- Purpose: hold the replaceable plastic guide of a vacuum interrupter's moving stem, and line up the parts at that end while they are joined in a vacuum furnace.
- Datum: the outer face of the end cap, flat to 81 mm across.
- Inward from it lie the cap, 1.5 mm thick, a shield floor of 1 mm, and then a bellows. All three have 32 mm bores and need centring on the stem's axis.
- From outside comes the guide: a body 28.9 mm across at its root, and a 58 mm flange that seats 6 mm outside the datum.
- Three M4 screws, 23 mm from the axis and 120° apart, hold the guide. They reach 5 mm past its seat.
- While parts are screwed to the stem, up to 12 N m may come through the guide.
- Needed: 3,600 a year.

One turned ring can do both jobs, since its spigot and bore are cut in one chucking and so run true to each other.

The spigot is 31.9 mm across, 0.05 mm a side under the 32 mm bores, which suits the brazing filler. It stands 4.5 mm high: 1.5 mm for the cap, 1 mm for the shield and 2 mm inside the bellows. The 29 mm bore takes the guide and leaves a spigot wall of 1.45 mm.

The body is 66 mm across, so the guide's 58 mm flange lies fully on it, and it has a broad face to braze to the cap. It is 6 mm thick, so the screws get 5 mm of thread and stop 1 mm short of the cap. A torque of 12 N m puts 12/(3 × 0.023) = 174 N on each screw position, which is little.

Stainless 304L stands the furnace. The ring is turned from solid 70 mm bar and its middle drilled out: stock hollow bar of 71 mm has a bore of 36 mm or more, which would leave no metal for the 31.9 mm spigot.

The model, in CadQuery:

```python
"""Guide ring. Its spigot centres end cap, end shield and bellows on the guide.

z = 0 is the seat of the guide's flange; the end cap's outer face, the datum, is at z = 6, and +z points into the interrupter.
"""

from math import cos, radians, sin
import cadquery as cq

BRAZE_GAP = 0.05
END_CAP_HOLE = 32
GUIDE_RING_D = 66
GUIDE_RING_T = 6
GUIDE_D = 29
GUIDE_SPIGOT = 4.5
GUIDE_SCREWS = [(23 * cos(radians(a)), 23 * sin(radians(a))) for a in (90, 210, 330)]

r, spigot, top = GUIDE_RING_D / 2, END_CAP_HOLE / 2 - BRAZE_GAP, GUIDE_RING_T + GUIDE_SPIGOT

# Half the section, as (r, z)
seat = (
    cq.Workplane("XZ")
    .polyline([
        (GUIDE_D / 2, 0), (r - 3, 0), (r, 3), (r, GUIDE_RING_T),
        (spigot, GUIDE_RING_T), (spigot, top - 0.5), (spigot - 0.5, top),
        (GUIDE_D / 2, top),
    ])
    .close()
    .revolve(360, (0, 0, 0), (0, 1, 0))
)
screws = cq.Workplane("XY").pushPoints(GUIDE_SCREWS).circle(4 / 2).extrude(GUIDE_RING_T)

result = seat.cut(screws)
```
